Body of a robot joint; 400 a year. Distances run from its front face along the motor axis.
- Output seal 145 × 7, from 0.5.
- Gear unit 142 across, enters from the front and seats at 50; twelve M5×35 screws on a 132 circle, heads at 24.
- Grease seal plate 117 across, 50.5 to 57.5.
- Motor stator 115 across, 66 to 96, windings to 103.
- Bearing carrier: pilot 111, seat at 107, 140 across; three M4 screws on a 130 circle.
- Circuit board 138 across at 157, under a separate cover.
- Next link: a 128 spigot, 14 engaged, on an axis square to the motor's at 90. Its end lies 83.5 from the motor axis. Sixteen radial M5 screws sit at 90.5, under a rubber band 4 thick in a seat 1.5 deep.
- Leads pass from behind the motor into that link.
- Load 505 N m; dusty hall, IP54.

The part is two hollow cylinders that cross, with seats in both. Milling it from solid would turn most of the block into chips, so at 400 a year I sand cast it in A356 over one core and machine the seats.

The front bores step down from 145 through 142, 117 and 115 to 111. One tool reaches them all from the front in one setting, which keeps gear, motor and carrier pilot on one axis. The barrel is 152 across, which leaves 5 mm round the gear and 18.5 round the stator. Behind the step at 50 the gear screws hold in 9 mm of thread.

The neck is 150 across. Its socket wall is 9.5 thick under the band, enough for countersunk heads. A slot 28 wide leads the cables past the motor.

The rim slants. Beside the neck it stands at 180, above the neck's 10 mm blend. Opposite it drops to 138, so the board is open to the fitter's hands.

CAD program (CadQuery, mm):

```python
"""Housing 32."""

import math
import cadquery as cq

BAND_T = 1.5
SPLINE_Z = 2
OUTPUT_SEAL_Z = 0.5
PILOT_H, LEDGE_T = 3, 6
CARRIER_START = 30
MARK, MARK_ANGLE, MARK_FROM = (2, 0.6), 90, 3  # two dimples face each other across a joint at its zero
RING_KEY = 1.5  # one ring screw stands so many degrees out of step and clocks the joint
BRIM_HOLES = 12
RING_SUNK = 0.3  # the ring screws' heads lie under the band
SILL = 2  # the cored floor of the neck stands so much over the carrier's seat
PITCH = {2: 0.4, 2.5: 0.45, 3: 0.5, 4: 0.7, 5: 0.8, 6: 1, 8: 1.25, 10: 1.5, 16: 2}
CLEARANCE = {2: 2.4, 2.5: 2.9, 3: 3.4, 4: 4.5, 5: 5.5, 6: 6.6, 8: 9}

# Screws are (thread, length, circle's radius); the stations along z follow from the sizes.
d, wall, axis, neck, top, rim, blend, gap, grip = 152, 5, 90, 97.5, 200, (138, 180), 10, 5.5, 14
spigot, ring_screw, screws, output_seal = 128, (5, 20), 16, (145, 7)
gear, spline_h, brim_z, gear_screw = 142, 20, 50, (5, 35, 66)
seal_plate_t = 7
stator, stack, winding, carrier_screw = 115, 30, 7, (4, 20)
holes_r, slot = 65, 28

r, neck_r = d / 2, d / 2 - 1
band_r, room_r = neck_r - BAND_T, r - wall
spigot_z = -gap - grip
outer_z = SPLINE_Z + spline_h + 2
seal_plate_end = brim_z + 0.5 + seal_plate_t
stack_end = seal_plate_end + 1.5 + winding + stack
floor_z = stack_end + winding + PILOT_H + 1
pilot_r = stator / 2 - 2
slant = math.atan((rim[1] - rim[0]) / d)
rim_plane = cq.Plane((0, 0, sum(rim) / 2), (math.cos(slant), 0, math.sin(slant)), (-math.sin(slant), 0, math.cos(slant)))
neck_mouth = cq.Location(cq.Plane((neck + gap, 0, axis), (0, 0, 1), (1, 0, 0)))


def outline(corners):
    """The points of a closed section through corners (u, v); a third number is a chamfer."""
    points = []
    for k, (u, v, *size) in enumerate(corners):
        if not size:
            points.append((u, v))
            continue
        for other in (corners[k - 1], corners[(k + 1) % len(corners)]):
            t = size[0] / math.dist((u, v), other[:2])
            points.append((u + t * (other[0] - u), v + t * (other[1] - v)))
    return points


def turn(angle):
    return cq.Location((0, 0, 0), (0, 0, 1), angle)


def on_circle(radius, count, start=0, z=0, flip=False):
    """Places on a bolt circle, looking up, or down if flip."""
    return [turn(start + 360 * k / count) * cq.Location((radius, 0, z), (1, 0, 0), 180 * flip) for k in range(count)]


def outward(radius, angle, z):
    return turn(angle) * cq.Location((radius, 0, z), (0, 1, 0), 90)


def hole(side):
    """A hole that starts at the origin and runs down z."""
    section = [(0, 0.3), (side[0][0], 0.3), *side]
    return cq.Workplane("YZ").polyline(section).close().revolve(360, (0, 0, 0), (0, 1, 0)).val()


def tapped(thread, depth):
    pitch = PITCH[thread]
    core = round(thread - pitch, 2)
    end = math.ceil(depth + 2.5 * pitch)
    return hole([(thread / 2, 0), (thread / 2, -depth), (core / 2, -depth), (core / 2, -end), (0, -end - 0.3 * core)])


# Barrel and neck with their blend, longer than the housing at all three ends
barrel = cq.Workplane(cq.Plane((0, 0, -10), (-1, 0, 0), (0, 0, 1))).cylinder(rim[1] + 20, r, centered=(True, True, False))
branch = cq.Workplane(cq.Plane((0, 0, axis), (0, 0, -1), (1, 0, 0))).cylinder(neck + 8, neck_r, centered=(True, True, False))
housing = barrel.union(branch).edges("%BSPLINE").fillet(blend)
housing = housing.cut(cq.Workplane(rim_plane).rect(4 * d, 4 * d).extrude(2 * d))

# The seats of output seal, gear, seal plate, stator and carrier, and the room behind them
seal, shoulder = output_seal[0] / 2, OUTPUT_SEAL_Z + output_seal[1]
bores = [
    (0, -11), (r + 5, -11), (r + 5, 0),
    (seal, 0, 0.5), (seal, shoulder), (gear / 2, shoulder, 0.3), (gear / 2, brim_z),
    (stator / 2 + 1, brim_z, 0.4), (stator / 2 + 1, seal_plate_end), (stator / 2, seal_plate_end, 0.3),
    (stator / 2, stack_end), (pilot_r, stack_end), (pilot_r, floor_z, 0.4), (room_r, floor_z), (room_r, top),
    (0, top),
]
housing = housing.cut(cq.Workplane("XZ").polyline(outline(bores)).close().revolve(360, (0, 0, 0), (0, 1, 0)))

# The hollow of the neck, and the slot that leads the cables past the motor
x, y = stator / 2 + 4.5, slot / 2
cable_slot = (
    cq.Workplane("XY", origin=(x, 0, axis - y))
    .box(r + 1 - x, slot, floor_z + 5 - axis + y, centered=(False, True, False))
    .edges("|Z and <X")
    .fillet(3)
)
neck_room = (
    cq.Workplane(cq.Plane((0, 0, axis), (0, 0, 1), (1, 0, 0)))
    .cylinder(neck + 1, spigot / 2 - 3, centered=(True, True, False))
    .cut(cq.Workplane("XY").cylinder(floor_z + SILL, r, centered=(True, True, False)))
    .union(cable_slot)
)
housing = housing.cut(neck_room)

# The section of what is machined away at a socket
socket = [
    (band_r, spigot_z), (band_r, -gap, 0.5), (spigot / 2, -gap, 0.5), (spigot / 2, spigot_z),
    (0, spigot_z), (0, 8), (neck_r + blend, 8), (neck_r + blend, spigot_z),
]
housing = housing.cut(
    cq.Workplane(cq.Plane((neck + gap, 0, axis), (0, 0, 1), (0, 1, 0)))
    .polyline(outline(socket))
    .close()
    .revolve(360, (0, 0, 0), (0, 1, 0))
)

thread, length, gear_r = gear_screw
gear_hole = tapped(thread, math.ceil(outer_z + length - brim_z + 1.5 * PITCH[thread]))
holes = [gear_hole.moved(p) for p in on_circle(gear_r, BRIM_HOLES, 180 / BRIM_HOLES, brim_z, True)]

carrier_hole = tapped(carrier_screw[0], carrier_screw[1] - LEDGE_T + 2)
holes += [carrier_hole.moved(p) for p in on_circle(holes_r, 3, CARRIER_START, floor_z)]

# The radial screws of a coupling, looking outward
thread = ring_screw[0]
hole_r, sink_r = CLEARANCE[thread] / 2, round(2.24 * thread + 2 * RING_SUNK, 2) / 2
depth = band_r - spigot / 2 + 0.5
ring_hole = hole([(sink_r, 0), (hole_r, hole_r - sink_r), (hole_r, -depth), (0, -depth)])
angles = [360 * (k + 0.5) / screws + RING_KEY * (k == 0) for k in range(screws)]
holes += [ring_hole.moved(neck_mouth * outward(band_r, a, -gap - grip / 2)) for a in angles]

mark_d, mark_depth = MARK
zero_mark = hole([(mark_d / 2, 0), (mark_d / 2, -mark_depth), (0, -mark_depth - 0.3 * mark_d)])
holes.append(zero_mark.moved(neck_mouth * outward(neck_r, MARK_ANGLE, spigot_z - MARK_FROM)))
holes.append(zero_mark.moved(outward(r, MARK_ANGLE, MARK_FROM)))

result = housing.cut(cq.Workplane("XY").newObject(holes))
```
